This part couples a pipe crawler's post to the X-ray generator that it pushes. The datum is the yaw pin's vertical axis, at the joint's mid-height.

- Behind: the post's flat front, 22 mm wide, is 30 mm back. A T-nut in its slot has two M6 threads, 59 and 84 mm below the datum. The part is clamped there at any height, and read against a scale on the post.
- Ahead: a bronze cross, 32 mm high, turns on a 12 mm pin. Its nose has a radius of 11 mm. It swings 35° each way, and flats on it then meet a surface 12 mm behind the pin.
- An 8 mm shoulder screw with an M6 end locks the cross, 16 mm to the left of the pin and 4.5 mm ahead.
- Worst load: the generator hanging free, 145 N m nose-down and 380 N downward, 38 mm ahead of the pin.
- 120 a year.

The hanging generator sizes the tail. At its middle the moment is 145 + 0.38 × 58.5 = 167 N m. The tail is 22 mm wide, like the post, and 19 mm thick. At the upper screw hole that gives 167,000 / (15.4 × 19² / 6) = 180 MPa. With the lock out and the generator hanging 35° to one side, the forward moment falls to 138 N m, or 149 MPa, but (145 + 0.38 × 38) × sin 35° = 91 N m bends the tail sideways. That adds 91,000 / (19 × (22³ - 6.6³) / (6 × 22)) = 61 MPa at a rear edge, 210 in all. Aluminium 6061-T6, which yields at about 240, takes even that, with only 30 MPa to spare. The upper screw pulls with some 4.5 kN.

The fork is milled from one block. A slot of 32.2 mm takes the cross and leaves two ears, each 9.9 mm thick, bored 12 mm for the pin. The slot's floor is flat, 12 mm behind the pin. It clears the cross's nose by 1 mm and serves as the yaw stop.

For the lock, the upper ear has an 8.1 mm hole and the lower one an M6 thread. The tail ends 94 mm below the datum, and its square end is the pointer for the scale. A radius of 8.5 mm blends the tail into the wider head.

The part in FreeCAD (millimetres):

```python
"""Yaw fork."""

import FreeCAD as App
import Part
from FreeCAD import Vector

Y, Z = Vector(0, 1, 0), Vector(0, 0, 1)
CLEAR = {3: 3.4, 4: 4.5, 5: 5.5, 6: 6.6, 8: 9}  # ISO 273 medium
post_half = 11
post_y = (1192, 1216)
mill_r = 8.5
yaw_y = 1246
pin_d, fork_span, fork_half, fork_nose, fork_floor = 12, 52, 24, 12, 12
tail_drop, tail_t, ear_r = 94, 19, 8
yaw_fork_holes = (-84, -59)
yaw_lock_at = (-16, 4.5)
yaw_lock_d = 8
cross_w = 32


def rod(point, way, d, length):
    return Part.makeCylinder(d / 2, length, Vector(*point), way)


def both(half):
    """The right half of a symmetric outline, from the bottom up, and its mirror image."""
    return half + [(-x, z) for x, z in reversed(half)]


yaw_back = post_y[1] - yaw_y
yaw_fork_outline = both([(post_half, -tail_drop), (post_half, -fork_span / 2), (fork_half, -fork_span / 2), (fork_half, fork_span / 2)])

head = Part.makeBox(2 * fork_half, fork_nose - yaw_back, fork_span, Vector(-fork_half, yaw_back, -fork_span / 2))
ear_edges = [
    e for e in head.Edges
    if abs(abs(e.CenterOfMass.x) - fork_half) < 1e-6 and abs(e.CenterOfMass.y - fork_nose) < 1e-6
]
head = head.makeFillet(ear_r, ear_edges)

points = [Vector(x, yaw_back, z) for x, z in yaw_fork_outline]
tail = Part.Face(Part.makePolygon(points + points[:1])).extrude(Y * tail_t)
mill_edges = [
    e for e in tail.Edges
    if abs(abs(e.CenterOfMass.x) - post_half) < 1e-6 and abs(e.CenterOfMass.z + fork_span / 2) < 1e-6
]
tail = tail.makeFillet(mill_r, mill_edges)

fork = head.fuse(tail).removeSplitter()

slot_w = cross_w + 0.2
cuts = [
    Part.makeBox(2 * fork_half, fork_floor + fork_nose, slot_w, Vector(-fork_half, -fork_floor, -slot_w / 2)),
    rod((0, 0, -fork_span / 2), Z, pin_d, fork_span),
    rod((*yaw_lock_at, 0), Z, yaw_lock_d + 0.1, fork_span / 2),
    rod((*yaw_lock_at, 0), -Z, 6, fork_span / 2),
]
cuts += [rod((0, yaw_back, z), Y, CLEAR[6], tail_t) for z in yaw_fork_holes]
for tool in cuts:
    fork = fork.cut(tool)

result = fork.removeSplitter()
Part.show(result)
```
